This wall closes one end of a mobile robot's welded chassis and carries the posts of its upper frame. Measure x from the centre line, z from the ground and depth inward from the wall's outer face. It stands on a base plate at z 85.1 and carries the floor sheet at z 213. Two side walls, 4.8 thick with inner faces at x ±262, butt against its back; the one at +x does so only up to z 127, and is cut away above that for a scanner.

Post feet are bolted down with M8 at x ±222 and ±254, depth 23. The posts stand at x ±298, and each presses with up to 2 kN. At the +x corner a laser scanner's back pokes through the wall's plane from x 241 outward, between z 130 and 186. Its bracket needs M5 threads at (224, 122) and (195, 150). Below z 130 nothing may pass x ±275, or it blocks the scanners' view. We need 200 a year, for dry indoor use.

The posts stand outside the side walls, so the wall must reach out under them at the top and stay narrow lower down, where the scanners look.

I cut it from 4.76 mm S235 and bend a 38 mm flange inward along the top. The flange carries the floor and takes weld nuts for the M8 bolts. The top runs out to x ±305, while the lower part stops at about ±270.

At the scanner corner a pocket starts at x 238, from z 127 to 188, which leaves 2 to 3 mm round the scanner. Its inner corners have a 5 mm radius. What remains above is an angle 25 high with a 38 flange. With 2 kN at the post, 60 mm out from the pocket's edge, it sees about 165 MPa, under the 235 at which it yields.

The bracket's M5 threads are cut straight into the wall, which is thick enough for them. The wall is coated with the finished chassis.

The model, in build123d:

```python
"""End wall.

The origin is on the ground under the robot's centre: the wall's outer face lies at y -345, and depth runs toward +y.
"""

from build123d import *

SKIN = 1.52
SHEET = 1.9
PLATE = 3.04
GUIDE_T = 3.42
WALL = 4.76
SLAB = 6.35
BEND_R = {SKIN: 1.5, SHEET: 2, PLATE: 3.2, GUIDE_T: 4, WALL: 6}  # inside radius for each gauge
WELD_NUT_HOLE = 10.5
HALF_W = 315
SKIRT_TOP = 87
BASE_TOP = SKIRT_TOP - SHEET
CORE_X, CORE_Y, CORE_FLANGE_Y = 262, 345, 307  # inside of the side walls, outside of the end walls, edge of their flanges
FLOOR_Z = 213
FLOOR_TOP = FLOOR_Z + PLATE
POCKET_X = 238
POCKET_Z = (127, 188)
POCKET_R = 5
HOLDER_SCREWS = [(224, 122), (195, 150)]
BODY_LOW = 130
POST_Z = FLOOR_TOP + SLAB
FOOT_BOLT_X = (222, 254)
FOOT_BOLT_Y = 322
UP = (0, 0, 1)
DOWN = (0, 0, -1)
RIGHT = (1, 0, 0)
FRONT = (0, -1, 0)
SIDES = (1, -1)
CUT = Mode.SUBTRACT
UNDER_FACE = (Align.CENTER, Align.CENTER, Align.MAX)


def on(x, y, z, way=UP):
    """A place on a face that looks along way; on a wall its own y points up."""
    return Location(Plane((x, y, z), x_dir=RIGHT if way[2] else Vector(UP).cross(Vector(way)), z_dir=way))


def within(outer, inner):
    return [a * b for a in outer for b in inner]


def behind(places, depth):
    """The same holes, seen from the far face."""
    return within(places, [on(0, 0, -depth, DOWN)])


SCANNER_MOUNT = [on(x, -CORE_Y - PLATE, z, FRONT) for x, z in HOLDER_SCREWS]
FOOT_BOLTS = [on(s * x, -FOOT_BOLT_Y, POST_Z) for s in SIDES for x in FOOT_BOLT_X]
FOOT_NUTS = behind(FOOT_BOLTS, SLAB + PLATE + WALL)


def holes(d, places, depth=16):
    """Holes from each place down into the piece."""
    with Locations(*places):
        Cylinder(d / 2, depth, align=UNDER_FACE, mode=CUT)


def bent(points, t):
    """The section of a sheet that is bent along points, with the metal to their left."""
    path = [Vector(p) for p in points]
    ways = [(b - a).normalized() for a, b in zip(path, path[1:])]
    lefts = [Vector(-w.Y, w.X) for w in (ways[0], *ways, ways[-1])]
    other = [p + (a + b) * (t / (1 + a.dot(b))) for p, a, b in zip(path, lefts, lefts[1:])]
    with BuildSketch() as section:
        Polygon(*path, *other[::-1], align=None)
        for k, (a, b) in enumerate(zip(ways, ways[1:]), 1):
            inner, outer = (other[k], path[k]) if a.cross(b).Z > 0 else (path[k], other[k])
            fillet(section.vertices().sort_by_distance(inner)[0], BEND_R[t])
            fillet(section.vertices().sort_by_distance(outer)[0], BEND_R[t] + t)
    return section.sketch


with BuildPart() as wall:
    extrude(Plane.YZ * bent([(-CORE_FLANGE_Y, FLOOR_Z), (-CORE_Y, FLOOR_Z), (-CORE_Y, BASE_TOP)], WALL), amount=HALF_W, both=True)
    with BuildSketch(Plane.XZ) as face:  # narrow in the scanners' slot, wide under the posts
        (low, high), x = POCKET_Z, HALF_W - 10
        pocket = [(CORE_X + WALL, BASE_TOP), (CORE_X + WALL, low), (POCKET_X, low), (POCKET_X, high), (x, high), (x, FLOOR_Z)]
        Polygon(*pocket, (-x, FLOOR_Z), (-x, BODY_LOW + 33), (-CORE_X - 8, BODY_LOW + 3), (-CORE_X - 8, BASE_TOP), align=None)
        fillet(face.vertices().filter_by_position(Axis.X, POCKET_X - 1, POCKET_X + 1), POCKET_R)
    extrude(amount=CORE_Y, mode=Mode.INTERSECT)
    holes(WELD_NUT_HOLE, FOOT_NUTS)
    holes(5, SCANNER_MOUNT)  # tapped

result = wall.part
```
